At one end of a pocket scale's battery well, two of these connect the AAA cells to the wires. One touches a plus pole; the other carries a soldered coil spring for a minus pole. Origin on the cell's axis at the contact's back; y up, z toward the cell; mm.
- Slot in the plastic well, open at the top: 8.51 wide, y −4.05 to 2.65, 0.45 thick at its mouth and 0.33 at its foot. In front it is open over a width of 7.
- The plus cell's shoulder stops at z 1.4; its nub may be only 0.8 tall.
- Spring: 4.2 outside, wire 0.4; it must sit centred.
- Behind the slot the well's wall is 1.0 thick at its top, y 2.65, where its outer face lies at z −1.06. The wire is soldered beyond it, clear of the plastic.
- Current 40 mA. No screws or glue.
- 400,000 a year.

One shape serves both poles, so one die makes all 400,000. It is 0.3 mm steel strip, DC01, nickel-plated for a clean touch and easy soldering.

The plate is 8.6 mm wide, 0.09 over the slot, and a barb of 0.2 mm on each edge bites into the plastic. The barbs slope at their lower side, so the contact pushes in from above and resists coming out.

A dimple 0.7 mm high brings the face to z 1.0. The shortest nub reaches z 0.6, so it always meets the dimple. The dimple's foot is 3.3 mm across and fits inside the spring's 3.4 mm, which centres it for soldering.

At the top a tag, 2.2 mm wide, bends back over the well's wall with 0.5 mm of air beneath it. It reaches 2.7 mm behind the plate, past the wall, and has a 0.9 mm hole for the wire. The bend's inner radius equals the sheet's thickness.

The hole sets the tag's length. Its centre lies at z −1.6, so it begins at z −1.15, just past the wall. On a tag of 2.4 mm it would begin at z −0.85, with 0.2 mm of it still over the wall, and solder could run down onto the plastic.

CAD program (CadQuery, mm):

```python
"""End contact."""

import cadquery as cq

CELL_Z = 6.85
WELL_END_TOP = 9.5
CONTACT_T = 0.3
CONTACT_W = 8.6
CONTACT_Z = 2.8
CONTACT_H, CONTACT_MID, CONTACT_R = WELL_END_TOP - CONTACT_Z, (WELL_END_TOP + CONTACT_Z) / 2 - CELL_Z, 0.5
TOOTH_H, TOOTH_L, TOOTH_Y = 0.2, 1.2, 1  # barbs that bite into the slot's ends
DIMPLE_D, DIMPLE_H = 1.9, 0.7  # lies 0.4 behind the end wall, within reach of the shortest R03 nub (0.8); centres a spring
TAG_W, TAG_L, TAG_R, TAG_HOLE, TAG_KNEE = 2.2, 2.7, 0.3, 0.9, WELL_END_TOP - CELL_Z + 0.2  # long enough for the hole to clear the well's wall


def contact_plate():
    """A battery contact with its back on z = 0; y counts upward from the cells' axes."""
    edge = CONTACT_W / 2
    plate = (
        cq.Workplane("XY")
        .center(0, CONTACT_MID)
        .rect(2 * edge, CONTACT_H)
        .extrude(CONTACT_T)
        .edges("|Z")
        .fillet(CONTACT_R)
    )
    # a barb on each edge, with its ramp leading the way in
    teeth = (
        cq.Workplane("XY")
        .polyline([
            (-edge, TOOTH_Y - TOOTH_L),
            (edge, TOOTH_Y - TOOTH_L),
            (edge + TOOTH_H, TOOTH_Y),
            (-edge - TOOTH_H, TOOTH_Y),
        ])
        .close()
        .extrude(CONTACT_T)
    )
    dimple = cq.Workplane("XY").circle(DIMPLE_D / 2 + DIMPLE_H).extrude(DIMPLE_H, taper=45)
    return plate.union(teeth).union(dimple.translate((0, 0, CONTACT_T))).cut(dimple)


top, knee = CONTACT_MID + CONTACT_H / 2, TAG_KNEE + TAG_R

# solder tag, bent back over the well's end wall
tag = (
    cq.Workplane("YZ")
    .moveTo(top, 0)
    .lineTo(TAG_KNEE, 0)
    .tangentArcPoint((knee, -TAG_R), relative=False)
    .lineTo(knee, -TAG_L)
    .lineTo(knee + CONTACT_T, -TAG_L)
    .lineTo(knee + CONTACT_T, -TAG_R)
    .tangentArcPoint((TAG_KNEE, CONTACT_T), relative=False)
    .lineTo(top, CONTACT_T)
    .close()
    .extrude(TAG_W / 2, both=True)
)
tag_hole = (
    cq.Workplane("XZ", origin=(0, knee, TAG_W / 2 - TAG_L))
    .circle(TAG_HOLE / 2)
    .extrude(1.5, both=True)
)

result = contact_plate().union(tag).cut(tag_hole)
```
